Behind each propeller of an underwater thruster, the water leaves round a fixed hub that ends in a flat face. Design the fairing that closes this hub and lets the flow join again.

- Hub face: 40 mm across, 3 mm thick.
- Holes in it, from the axis: 3.4 mm at the centre, for an M3 screw driven from the propeller's side; one of 4.4 mm at 10 mm; two of 4.4 mm at 13 mm, which let water in.
- The fairing stands still. It gets knocked against concrete, and the thruster works flooded at up to 100 m in fresh and salt water.
- It must come off with hand tools.
- Nothing stands behind it.
- 240 a year, without a mould.

A hollow, flooded shell feels no pressure difference, so only knocks size it. Sintered PA12 needs no mould and takes a heat-set insert.

The outside starts flush with the 40 mm hub and runs 26 mm to a rounded tip. The wall is 2.5 mm at the foot and 3 mm at the tip. The foot is open, so loose powder falls out and the hub's two holes flood the inside.

An 8 mm post stands on the axis from the hub face to the tip. It holds the M3 insert in a 4 mm hole, 8 mm deep, and passes a knock on the tip straight to the hub. A 4 mm peg, 2.5 mm long, enters the hole at 10 mm and keeps the cone from turning while the screw is driven.

CAD program (OpenSCAD, mm):

```openscad
// Tail cone. The hub face lies at z = 20, and the tip points to +z.

$fn = 96;

HUB_R = 20;
TAIL_TIP = 46;
TAIL_HUB = [7, 20];

foot = TAIL_HUB[1];
steps = 40;  // points along each span of a curve
eps = 0.01;

// A point on the cubic from p to q, with end slopes u and v over a length h.
function cubic(p, q, u, v, h, t) =
    (2*t*t*t - 3*t*t + 1) * p + (3*t*t - 2*t*t*t) * q
    + h * (t*t*t - 2*t*t + t) * u + h * (t*t*t - t*t) * v;

// The outline of a streamlined cone from radius r at z = foot to a rounded tip.
function ogive(r, foot, tip, fullness) =
    let (
        a = [r, foot],
        b = [r * fullness, foot + 0.62 * (tip - foot)],
        c = [0, tip],
        u = [0, sign(tip - foot)],
        w = [-0.6, 0],
        h = norm(b - a),
        k = norm(c - b),
        // slope at b that keeps the curvature continuous
        v = (3 * (b - a) / (h * h) + 3 * (c - b) / (k * k) - u / h - w / k)
            / (2 / h + 2 / k)
    )
    concat(
        [for (i = [0 : steps - 1]) cubic(a, b, u, v, h, i / steps)],
        [for (i = [0 : steps]) cubic(b, c, v, w, k, i / steps)]
    );

module shell() {
    outer = ogive(HUB_R, foot, TAIL_TIP, 0.64);
    inner = ogive(HUB_R - 2.5, foot, TAIL_TIP - 3, 0.64);
    rotate_extrude()
        polygon(concat(outer, [for (i = [len(inner) - 1 : -1 : 0]) inner[i]]));
}

module post() {
    translate([0, 0, foot])
        difference() {
            cylinder(r = 4, h = TAIL_TIP - foot - 2.5);
            translate([0, 0, -eps])
                cylinder(r = 2, h = 8 + eps);
        }
}

union() {
    shell();
    post();
    translate([10, 0, foot])
        cylinder(d = 6, h = 14);
    // clocking peg
    translate([10, 0, foot - 2.5])
        cylinder(d = 4, h = 2.5 + 1);
}
```
